The rear of our rotary feedthrough needs closing, and the same piece must preload its rear bearing. Take the step in the housing as zero, plus toward the air.

The housing has an M115 × 1.5 thread from +3 to +12 mm, where it ends; stay flush. Between the step and the thread is a run-out of 115.5 mm bore. Inside the step its bore tapers from 111.8 to 110 mm over 3 mm. The bearing's outer ring, 101 to 110 mm across, has its face at −5 mm. On it lies a wave spring, 103.5 × 109.5 mm, to be held at 2 mm high, where it pushes with 430 N. If the rotor is pulled harder than the preload, the outer ring must be stopped within a few tenths.

An 80 mm sleeve turns through the middle. Its retaining ring sweeps 96 mm and reaches to −2.5 mm. Nothing may loosen when the unit warms to 80 °C. The housing is 304, and tightening torque is 60 N·m. Quantity: 200 a year.

The cover seats metal to metal on the housing's step, so the spring's height comes from turned lengths and not from how hard someone tightens. I make it of 304 like the housing: both grow alike and the joint stays tight. At 60 N·m the greased thread clamps with about 60 / (0.2 × 0.115) = 2.6 kN, six times the spring's force.

Ahead of the seat, a 109.8 mm nose reaches to −3 mm and holds the spring at 2 mm. From it a rim, 101 to 103 mm across, runs on inside the spring. It centres the spring and ends 0.1 mm short of the outer ring, which is the stop.

A recess 4 mm deep inside the rim clears the retaining ring by 1.6 mm, and the 81 mm opening clears the sleeve. The outer face is flush with the housing and has two 5 mm holes on 104 mm for a pin spanner, 580 N on each pin. Everything but the holes is turned.

The part in CadQuery (millimetres):

```python
"""Cover.

z points toward the air, from 0 at the rim's end; the housing's step is at z = 4.9.
Names in _Z are stations from the housing's far end, where the step is at 78.
"""

import cadquery as cq

EDGE = 0.5
BEARING_D = 110
BEARING_W = 16
OUTER_RING_BORE = 101
ABUTMENT_D = 103  # outside of the rim that stops the outer ring
HOUSING_L = 90
OPENING_D = 81  # round the sleeve
SEAT_Z = 5
THREAD_D, THREAD_EDGE = 115, 1
THREAD_L = 9
RELIEF_W = 3
RELIEF_Z = HOUSING_L - THREAD_L - RELIEF_W  # the step that the cover is tightened against
POLE_W = 12
MAGNET_L = 6
TRACK_DEPTH = 1
SPACER_W = 3
SPRING_H = 2
FRONT_SPACER_Z = SEAT_Z + BEARING_W
FRONT_POLE_Z = FRONT_SPACER_Z + SPACER_W
MAGNET_Z = FRONT_POLE_Z + POLE_W - TRACK_DEPTH
REAR_SPACER_Z = MAGNET_Z + MAGNET_L - TRACK_DEPTH + POLE_W
POLE_SPRING_Z = REAR_SPACER_Z + SPACER_W
REAR_BEARING_Z = POLE_SPRING_Z + SPRING_H
CLIP_Z = REAR_BEARING_Z + BEARING_W
STOP_GAP = 0.1  # from the rear outer ring to the rim that takes a rearward load
COVER_Z = CLIP_Z + STOP_GAP
COVER_L, COVER_RIM_L = HOUSING_L - COVER_Z, SPRING_H - STOP_GAP
COVER_NOSE_D, COVER_NOSE_L, COVER_RECESS = BEARING_D - 0.2, RELIEF_Z - COVER_Z, 4
SPANNER_CIRCLE, SPANNER_HOLE = 104, 5
SPANNER_HOLES, SPANNER_DEPTH = 2, 5


cover = (
    cq.Workplane("XZ")
    .polyline([
        (OUTER_RING_BORE / 2, 0),
        (ABUTMENT_D / 2, 0),
        (ABUTMENT_D / 2, COVER_RIM_L),
        (COVER_NOSE_D / 2 - EDGE, COVER_RIM_L),
        (COVER_NOSE_D / 2, COVER_RIM_L + EDGE),
        (COVER_NOSE_D / 2, COVER_NOSE_L),
        (THREAD_D / 2 - THREAD_EDGE, COVER_NOSE_L),
        (THREAD_D / 2, COVER_NOSE_L + THREAD_EDGE),
        (THREAD_D / 2, COVER_L - THREAD_EDGE),
        (THREAD_D / 2 - THREAD_EDGE, COVER_L),
        (OPENING_D / 2 + EDGE, COVER_L),
        (OPENING_D / 2, COVER_L - EDGE),
        (OPENING_D / 2, COVER_RECESS),
        (OUTER_RING_BORE / 2, COVER_RECESS),
    ])
    .close()
    .revolve(360, (0, 0, 0), (0, 1, 0))
    .faces(">Z")
    .workplane(origin=(0, 0, COVER_L))
    .polarArray(SPANNER_CIRCLE / 2, 0, 360, SPANNER_HOLES)
    .hole(SPANNER_HOLE, SPANNER_DEPTH)
)

result = cover
```
